- Turns with a turbine shaft and keeps water out of, and grease inside, a bearing housing. It runs all year at 1,000 rpm, with runaway at 1,800, so it may not rub.
- Shaft: 115 mm, plain.
- Datum: the housing's face toward the runner. The housing is split along the shaft, so it closes round the ring.
- Housing bore: 124 mm, with a groove of 140 mm from 6 to 18 deep. At 24 deep it opens into a grease room.
- In front of the face lies an open gutter, 138 across, which drains away what drips into it.
- The shaft may grow by 0.5 mm lengthwise.
- The ring's place along the shaft is set at assembly, with the upper half of the housing off.
- Splash water with fine sand comes along the shaft.
- Two per turbine, 40 a year.

At 1,000 rpm a lip on the 115 mm shaft would rub at π × 0.115 × 1,000 / 60 = 6 m/s all year, so I seal with narrow gaps that grease can fill. The ring is turned from stainless 304, since sandy water reaches it.

- A fin of 138.8 × 9 mm runs in the housing's groove, between necks of 122.8. That leaves 0.6 mm radially and 1.5 mm on each side, three times the shaft's growth.
- In front, a collar of 132 mm covers the 124 mm opening from 1.5 mm away and throws water into the gutter.
- An O-ring stops leakage along the shaft. Its 119.8 mm groove lies under the fin, where 9.5 mm of metal remains; under a neck it would be 1.5.
- The bore is 115.06 mm, so the ring slides until the fin is centred. An M6 set screw in the collar, where the wall is 8.5 mm, then locks it.

CAD program (OpenSCAD, mm):

```openscad
// Labyrinth ring. Its collar throws leaking water into the gutter; its fin runs clear in the housing's groove.
// z = 0 is the collar's face toward the runner, 16 in front of the housing's face; z runs into the housing.

$fn = 240;
eps = 0.01;

BEARING_X = 440;
HOUSING_W = 144;
// the labyrinth's groove and lands; nothing rubs on the shaft
SEAL_W = 12;
INNER_SEAL_D = 140;
INNER_SEAL_X = 374;
LABYRINTH_BORE = 124;
// radial and axial gaps, which the grease fills
LABYRINTH_GAP = 0.6;
LABYRINTH_FLOAT = 1.5;
LABYRINTH_X = 352;
LABYRINTH_W = 40;
THROWER_D = 132;
THROWER_W = BEARING_X - HOUSING_W / 2 - LABYRINTH_FLOAT - LABYRINTH_X;
FIN_AT = INNER_SEAL_X + SEAL_W / 2 - LABYRINTH_X;
FIN_W = SEAL_W - 2 * LABYRINTH_FLOAT;
RING_GROOVE_W = 4;
SHAFT_D = 115;
FLINGER_BORE = SHAFT_D + 0.06;
SHAFT_RING = [114, 3];
SQUEEZED = 0.8;
SHAFT_RING_GROOVE = SHAFT_D + 2 * SQUEEZED * SHAFT_RING[1];
CHAMFER = 0.5;

neck = LABYRINTH_BORE - 2 * LABYRINTH_GAP;
fin = INNER_SEAL_D - 2 * LABYRINTH_GAP;


module bore(d, z0, z1) {
    translate([0, 0, z0])
        cylinder(d = d, h = z1 - z0);
}


// Thrower, neck and fin, chamfered at both ends.
module body() {
    rotate_extrude()
        polygon([
            [0, 0],
            [THROWER_D / 2 - CHAMFER, 0],
            [THROWER_D / 2, CHAMFER],
            [THROWER_D / 2, THROWER_W],
            [neck / 2, THROWER_W],
            [neck / 2, FIN_AT - FIN_W / 2],
            [fin / 2, FIN_AT - FIN_W / 2],
            [fin / 2, FIN_AT + FIN_W / 2],
            [neck / 2, FIN_AT + FIN_W / 2],
            [neck / 2, LABYRINTH_W - CHAMFER],
            [neck / 2 - CHAMFER, LABYRINTH_W],
            [0, LABYRINTH_W]
        ]);
}


difference() {
    body();
    bore(FLINGER_BORE, -eps, LABYRINTH_W + eps);
    bore(SHAFT_RING_GROOVE, FIN_AT - RING_GROOVE_W / 2, FIN_AT + RING_GROOVE_W / 2);
    translate([0, 0, THROWER_W / 2])
        rotate([0, 90, 0])
            bore(6, 0, THROWER_D / 2 + eps);
}
```
